- One of a pair of pivots on which a laboratory tray rocks.
- The tray has a plastic socket for a 17 mm ball. The ball's centre must be 15.5 mm above the instrument's top.
- The top is thin painted steel and may not be pierced. An M4 stud is welded on it, 10 mm high, with a flange 5.5 mm across and 1 mm high.
- The tray tilts 4.3° each way, up to 60 times a minute, without lubricant.
- Load: 30 N down, or 30 N sideways if the tray is knocked.
- Wetted by salt buffers and wiped clean.
- 1,000 a year.

Dry rocking in a plastic socket, with salt water about, points to acetal: it slides without grease and does not rust. At 1,000 a year the post is turned from bar in one piece.

The 17 mm ball stands on an 8.5 mm stem. Half the ball's width leaves the socket free to tilt well beyond 4.3°. A blind M4 thread, 12 mm deep, takes the stud, and the ball stays closed on top. A recess 5.8 mm across and 2 mm deep clears the stud's flange, so the stem's rim sits flat on the steel.

That rim is the weakest section. A knock of 30 N at 15.5 mm gives 465 N mm on a ring of 8.5 by 5.8 mm, about 10 MPa, which acetal bears easily.

CAD program (OpenSCAD, mm):

```openscad
// Ball post.

$fn = 96;

POST_HEIGHT = 15.5;
BALL = 17;
STEM = 8.5;
POST_THREAD = 12;
POST_RECESS = [5.8, 2];  // for the weld stud's flange
PITCH = [[2, 0.4], [3, 0.5], [4, 0.7], [6, 1]];
eps = 0.01;

// A blind thread, drilled three pitches deeper.
module tapped(size, depth) {
    pitch = lookup(size, PITCH);
    translate([0, 0, -eps]) {
        cylinder(d = size, h = depth + eps);
        cylinder(d = size - pitch, h = depth + 3 * pitch + eps);
    }
}

module post() {
    difference() {
        union() {
            cylinder(d = STEM, h = POST_HEIGHT);
            translate([0, 0, POST_HEIGHT])
                sphere(d = BALL);
        }
        tapped(4, POST_THREAD);
        translate([0, 0, -eps])
            cylinder(d = POST_RECESS[0], h = POST_RECESS[1] + eps);
    }
}

post();
```
